- An upright wall across the cage of a micro quadcopter. One stands in the nose with the camera stuck to it, one in the tail with the video transmitter. Both places should take the same piece.
- Datum: the lower plate's top face, on the craft's centre line.
- The upper plate's underside is at 15 mm. Both plates are 1.6 mm thick, with two slots of 6.2 x 1.15 mm centred 4.6 mm to each side.
- The plates are clamped on other pieces. This one must not take that load.
- A three-pole plug, 4.6 x 1.2 mm, passes 4.7 mm to one side: at height 12.4 mm in the nose, 2.4 mm in the tail.
- In the tail, a cable tie 1.8 mm wide passes through 1.8 mm to each side, at height 8.2 mm.
- Posts stand from 11.0 mm to each side.
- Load: under 1 N. 20,000 a year.

One piece for both ends means that it should fit any way round, so I make it symmetrical about both centre lines. That gives four cable ports of 4.8 x 2.4 mm where each place uses one. The two tie slots are 4.2 mm long, so the tie finds its height either way up.

The load is small, and 1 mm glass-epoxy, routed, is enough. It also enters the 1.15 mm slots with 0.15 mm of play.

The body is 14.8 mm high in a gap of 15 mm. Standing on the lower plate, it stays 0.2 mm short of the upper one and carries none of the clamping. Its tabs, 5.4 mm wide, are bonded below and stand free above, so the upper plate still lifts off.

Reliefs of 0.55 mm radius beside each tab let the lower edge sit flat. At 19 mm wide, the wall leaves 1.5 mm to the post on each side.

The part in CadQuery (millimetres):

```python
"""Bulkhead. The same either way up and either way round.

It lies flat, with y as its height; the origin is the middle of the wall, 7.4 mm above the lower plate's top face.
BOTTOM_Z, DECK_Z, MID_Z and TIE_Z are heights in the craft, whose zero is 3.3 mm below that face.
"""

import cadquery as cq

SHEET = 1.6
BOTTOM_Z = 1.7                      # underside of the bottom plate
CLEAR = 15                          # between the plates
DECK_Z = BOTTOM_Z + SHEET
CORNER_R = 0.55                     # inside corners, a little over the router bit's radius
BULKHEAD_W = 19
BULKHEAD_H = CLEAR - 0.2
BULKHEAD_T = 1
BULKHEAD_TAB_X, BULKHEAD_TAB_W = 4.6, 5.4
PORT_X, PORT_Z, PORT_W, PORT_H = 4.7, 5, 4.8, 2.4   # cable ports, which pass a three-pole plug
MID_Z = DECK_Z + BULKHEAD_H / 2
TIE_Z = 11.5
TIE_SLOT_X, TIE_SLOT_W, TIE_SLOT_L = 1.8, 1.1, 2.6

top = BULKHEAD_H / 2
tab_in = BULKHEAD_TAB_X - BULKHEAD_TAB_W / 2
tab_out = BULKHEAD_TAB_X + BULKHEAD_TAB_W / 2

# a quarter of the wall, with its tab and the reliefs beside it
quarter = (
    cq.Workplane("XY")
    .lineTo(0, top)
    .lineTo(tab_in - 2 * CORNER_R, top)
    .threePointArc((tab_in - CORNER_R, top - CORNER_R), (tab_in, top))
    .lineTo(tab_in, top + SHEET)
    .lineTo(tab_out, top + SHEET)
    .lineTo(tab_out, top)
    .threePointArc((tab_out + CORNER_R, top - CORNER_R), (tab_out + 2 * CORNER_R, top))
    .lineTo(BULKHEAD_W / 2, top)
    .lineTo(BULKHEAD_W / 2, 0)
    .close()
    .extrude(BULKHEAD_T)
    .edges("|Z").edges(">Y").fillet(0.3)
)

ports = (
    cq.Workplane("XY")
    .rarray(2 * PORT_X, 2 * PORT_Z, 2, 2)
    .rect(PORT_W, PORT_H)
    .extrude(BULKHEAD_T)
    .edges("|Z").fillet(CORNER_R)
)

tie_slots = (
    cq.Workplane("XY")
    .rarray(2 * TIE_SLOT_X, 1, 2, 1)
    .slot2D(TIE_SLOT_L + 2 * (TIE_Z - MID_Z), TIE_SLOT_W, 90)
    .extrude(BULKHEAD_T)
)

result = (
    quarter
    .mirror("YZ", union=True)
    .mirror("XZ", union=True)
    .cut(ports)
    .cut(tie_slots)
)
```
